A handheld medical robot has an opening in the front of its body, over a circuit board whose plugs must be reached for service. Design the cover; 12 are needed a year. Take x forward from the grip's axis and z up it. The opening runs from z = 18 to 127. Its edge is an arc through x = 19.3 at z = 16, 13.5 at 72 and 18.3 at 122, then an 8 mm radius that bends forward toward a level line at z = 130 and leaves the body's front at 127. The outside continues the body: 21 mm forward and 22.5 mm to each side at z = 22, 34.5 and 28.5 at z = 82, and 20 and 16.5 at z = 127. Four posts with M2 threads stand at y = ±11, z = 117 and y = ±12, z = 28. Each ends in a 6.8 mm recess, with its floor at x = 17.0 above and 16.3 below. The cover is held in a gloved hand and wiped clean.

The cover is a double-curved skin that carries only the pressure of a hand, and twelve a year do not pay for a mould. I print it in resin, hollow side toward the supports, so the visible face stays unmarked. The wall is 2.5 mm and follows the body's surface, but near the bottom and the top the seam cuts into it. It is 1.0 mm thick at the middle of the bottom edge, and left alone it runs out to a feather at the lower corners and along the top. Resin that thin chips and can cut a glove, so I cut the edge back to where the skin is 0.5 mm thick from front to back, which widens the seam there to as much as 1.4 mm. The edge stands back at least 0.2 mm from the opening, so printed parts fit without filing.

Four solid bosses run from the skin to the posts. Their 6.3 mm feet enter the 6.8 mm recesses and place the cover before any screw is in. Each screw head sits in a 4.2 mm counterbore with 2 mm of resin under it. That keeps the heads below the surface, away from the glove, and clamps the boss straight onto its post without bending the skin.

An open seam lets liquid in to the circuit board, and open counterbores leave pockets 1.4 to 2 mm deep over the screw heads, which cannot be wiped clean. I therefore fill both flush with neutral-cure silicone when the cover is fitted, and again after each service. The seam's bead is laid on the cover's edge before it goes on, because a 0.2 mm gap is hard to fill from outside, and what the screws squeeze out is wiped level. Wax on the opening's edge and in the screws' sockets lets the cover come off, once the silicone over the screws is picked out.

CAD program (build123d, mm):

```python
"""Front cheek."""

import functools
import math
from build123d import *

SIDES = (-1, 1)
SEATS = {2: (2.4, 4.2, 6.4, 3), 2.5: (2.9, 4.9, 7, 4), 3: (3.4, 6, 7, 4)}
BELLY = [(7, 15.5, 17.5, 15.5, 3.2), (13, 18.5, 20, 20, 3.2), (22, 21, 22.5, 22.5, 3.2), (37, 25, 26.5, 24.5, 3.2),
         (52, 29, 31.5, 26.5, 3.2), (67, 32, 33.5, 28, 3.2), (82, 34.5, 33, 28.5, 3.2), (97, 34.5, 29.5, 26.5, 3),
         (112, 28, 22.5, 20.5, 2.8), (127, 20, 17.5, 16.5, 2.6), (142, 16, 14.5, 15.6, 2.5), (162, 14, 14, 15.8, 2.5),
         (184, 14, 14.5, 15.8, 2.4)]
WALL = 2.5
SEAM = 0.2  # filled flush with neutral-cure silicone, as the counterbores are
CHEEK_EDGE = 0.5  # least thickness of a cheek's edge, along x
CHEEK_SEAM = {1: ((19.3, 16), (13.5, 72), (18.3, 122)), -1: ((17.7, 52), (15.7, 82), (19.8, 117))}  # arcs through (depth, height)
CHEEK_SPAN, CHEEK_ROUND, CHEEK_GRIP = {1: (18, 130), -1: (52, 121)}, 8, 2
CHEEK_SCREWS = {1: ((11, 117, 19), (12, 28, 18.3)), -1: ((11, 100, 18), (12, 58, 26))}  # half spacing, height, depth of the seat


def polar(r, angle):
    return r * math.cos(math.radians(angle)), r * math.sin(math.radians(angle))


def peg(at, way, d, length):
    return Solid.make_cylinder(d / 2, length, Plane(at, z_dir=way))


def slab(x, y, z):
    (x0, x1), (y0, y1), (z0, z1) = sorted(x), sorted(y), sorted(z)
    return Solid.make_box(x1 - x0, y1 - y0, z1 - z0, Plane((x0, y0, z0)))


def screw_hole(seat, way, m, length, sunk=20):
    """A clearance hole from the head's seat, and the counterbore behind it."""
    return [peg(seat, way, SEATS[m][0], length), peg(seat, -Vector(way), SEATS[m][1], sunk)]


def eased(rows, count):
    """Rows at even heights, on curves through the given ones that never overshoot them."""
    steps = [b[0] - a[0] for a, b in zip(rows, rows[1:])]
    rates = [[(v - u) / h for u, v in zip(a, b)] for a, b, h in zip(rows, rows[1:], steps)]
    slopes = [rates[0], *([2 * p * q / (p + q) if p * q > 0 else 0 for p, q in zip(a, b)] for a, b in zip(rates, rates[1:])), rates[-1]]
    out = []
    for i in range(count):
        z = rows[0][0] + i * sum(steps) / (count - 1)
        k = max(j for j in range(len(steps)) if rows[j][0] <= z + 1e-9)
        t, h = (z - rows[k][0]) / steps[k], steps[k]
        out.append([(1 + 2 * t) * (1 - t) ** 2 * a + t * (1 - t) ** 2 * h * p + t * t * (3 - 2 * t) * b + t * t * (t - 1) * h * q
                    for a, b, p, q in zip(rows[k], rows[k + 1], slopes[k], slopes[k + 1])])
    return out


def closed_curve(points):
    return Wire([Edge.make_spline([Vector(p) for p in points], periodic=True, parameters=list(range(len(points) + 1)))])


def oval(z, front, rear, half, fullness, count=20):
    points = []
    for k in range(count):
        c, s = polar(1, 360 * (k + 7.5) / count)
        r = (abs(c) ** fullness + abs(s) ** fullness) ** (-1 / fullness)
        points.append((r * c * (front if c > 0 else rear), r * s * half, z))
    return closed_curve(points)


def lofted(rows, count, wall=0):
    """A smooth solid through the rows, or the room that a wall leaves inside it."""
    rows, sections = eased(rows, count), []
    for k, row in enumerate(rows):
        a, b = rows[max(k - 1, 0)], rows[min(k + 1, count - 1)]
        sections.append(oval(row[0], *(row[i] - wall * math.hypot(1, (b[i] - a[i]) / (b[0] - a[0])) for i in (1, 2, 3)), row[4]))
    return Solid.make_loft(sections)


@functools.cache
def belly(wall=0):
    return lofted(BELLY, 26, wall)


def cheek_zone(side, gap=0):
    """All that lies beyond a cheek's seam."""
    (low, high), arc = CHEEK_SPAN[side], [(side * (x + gap), 0, z) for x, z in CHEEK_SEAM[side]]
    circle = Edge.make_three_point_arc(*arc)
    drum = peg(circle.arc_center - Vector(0, 40, 0), (0, 1, 0), 2 * circle.radius, 80)
    zone = (Compound([drum]) & slab((0, side * 45), (-39, 39), (low + gap, high - gap))).solid()
    return zone.fillet(CHEEK_ROUND - gap, zone.edges().filter_by(Axis.Y).group_by(Axis.Z)[-1].sort_by(Axis.X)[::side][:1])


def cheek_seats(side):
    return [Vector(side * x, hand * y, z) for y, z, x in CHEEK_SCREWS[side] for hand in SIDES]


def cheek(side):
    zone, set_back = cheek_zone(side, SEAM), Pos(-side * CHEEK_EDGE, 0, 0) * belly()
    seam = (Compound([set_back]) & zone).solid().faces().filter_by(GeomType.CYLINDER)  # as far as the skin over it is thick enough
    with BuildPart() as room:
        add(belly(WALL))
        for seat in cheek_seats(side):
            add(peg(seat - Vector(CHEEK_GRIP * side, 0, 0), (side, 0, 0), SEATS[2][2], 20), mode=Mode.SUBTRACT)
    with BuildPart() as part:
        add([Solid.extrude(face, (side * 40, 0, 0)) for face in seam])  # leaves out the feather edge
        add(belly(), mode=Mode.INTERSECT)
        add(room.part, mode=Mode.SUBTRACT)
        for seat in cheek_seats(side):
            foot = seat - Vector(CHEEK_GRIP * side, 0, 0)
            add(Compound([belly(0.6)]) & peg(foot, (side, 0, 0), SEATS[2][2] - 0.1, 20))  # pilots into the shell
            for cut in screw_hole(seat, (-side, 0, 0), 2, 5):
                add(cut, mode=Mode.SUBTRACT)
    return part.part


@functools.cache
def make_front_cheek():
    return cheek(1)


result = make_front_cheek()
```
